Vacuum leaves a moving suction cup through this fitting, and a soft tube is pushed onto it by hand. Heights are measured outward from the flat it seats on.

- Tube: soft, 6 mm bore; it must stay on while the cup travels 75 mm in each cycle.
- Port in the flat: M6 x 1, tapped 11.5 mm deep, with a gland 6.3 mm across and 1.5 mm deep that opens to 6.8 mm at its mouth.
- Seal: O-ring, 4.5 mm bore and 1 mm cord, to be squeezed about 20% in that gland.
- Air passage: a 4 mm cross bore whose near side lies 8.5 mm below the flat; it must stay open.
- Room: no more than 31 mm above the flat.
- Vacuum 60 kPa; tightened to 1.5 N m with a small spanner.
- 2,000 a year.

Free-cutting brass hexagon, 8 mm across flats, is turned in one chucking and nickel-plated. The hexagon is the spanner grip, and it covers the mouth of the gland.

The M6 stub is 8.2 mm long and stops just short of the cross bore. Its 4.7 mm relief leaves 0.8 mm to the gland wall, which squeezes the 1 mm O-ring by 20%. Through the middle runs a 3 mm bore. That leaves 10 mm² in the neck, so 1.5 N m, about 1.25 kN, gives some 120 MPa. A bigger bore would pass more air but thin this neck.

Three ridges of 6.8 mm stretch the 6 mm tube by 13%. Each slopes down to 5.6 mm toward the tip, so the tube slides on easily and catches on the steps when pulled. Behind them a plain shank, 6.4 mm across and 9 mm long, supports the tube's end. The whole stands 24.9 mm above the flat.

CAD program (FreeCAD, mm):

```python
"""Hose barb."""

import math
import FreeCAD as App
import Part
from FreeCAD import Vector

HEX_CHAMFER = 30  # degrees, on the corners of every hexagon
PORT_D = 6
PORT_PITCH = 1
GLAND_DEEP = 1.5
BARB_AF = 8
BARB_HEX_L = 4.5
BARB_SHANK_D, BARB_SHANK_L = 6.4, 9
RIDGES, RIDGE_D, RIDGE_ROOT_D, RIDGE_L, RIDGE_LAND = 3, 6.8, 5.6, 3.8, 0.4
BARB_L = BARB_HEX_L + BARB_SHANK_L + RIDGES * RIDGE_L
BARB_BORE, BARB_STUD_L, BARB_RELIEF_D, BARB_RELIEF_W = 3, 8.2, 4.7, GLAND_DEEP  # the O-ring sits in the relief


def lead(pitch):
    """Chamfer at a thread's start, to just below its root."""
    return round(0.65 * pitch, 1)


def turned(points):
    """Revolve a closed (radius, z) profile about the z axis."""
    profile = [Vector(r, 0, z) for r, z in points]
    face = Part.Face(Part.makePolygon(profile + profile[:1]))
    return face.revolve(Vector(0, 0, 0), Vector(0, 0, 1), 360)


def hexagon(across_flats, length, ends=(True, True)):
    """A length of hexagon bar on z = 0, flats toward y, its corners chamfered at the ends named."""
    flat, out = across_flats / 2 - 0.1, across_flats * 0.6
    drop = (out - flat) * math.tan(math.radians(HEX_CHAMFER))
    radius = across_flats / 2 / math.cos(math.radians(30))
    corners = [Vector(radius * math.cos(math.radians(60 * k)), radius * math.sin(math.radians(60 * k)), 0) for k in range(6)]
    bar = Part.Face(Part.makePolygon(corners + corners[:1])).extrude(Vector(0, 0, length))
    envelope = turned([(0, 0), (flat, 0), (out, drop * ends[0]), (out, length - drop * ends[1]), (flat, length), (0, length)])
    return bar.common(envelope).removeSplitter()


head = hexagon(BARB_AF, BARB_HEX_L, (False, True))
stud, start, first = PORT_D / 2, lead(PORT_PITCH), BARB_HEX_L + BARB_SHANK_L
ridges = [p for k in range(RIDGES) for z in [first + k * RIDGE_L] for p in ((RIDGE_D / 2, z), (RIDGE_D / 2, z + RIDGE_LAND), (RIDGE_ROOT_D / 2, z + RIDGE_L))]
barb = head.fuse(turned([
    (0, -BARB_STUD_L), (stud - start, -BARB_STUD_L), (stud, start - BARB_STUD_L), (stud, -BARB_RELIEF_W), (BARB_RELIEF_D / 2, -BARB_RELIEF_W),
    (BARB_RELIEF_D / 2, 0), (BARB_SHANK_D / 2, 0), (BARB_SHANK_D / 2, first), *ridges, (0, BARB_L)])).removeSplitter()
bore = Part.makeCylinder(BARB_BORE / 2, BARB_STUD_L + BARB_L + 2, Vector(0, 0, -BARB_STUD_L - 1))

result = barb.cut(bore).removeSplitter()
Part.show(result)
```
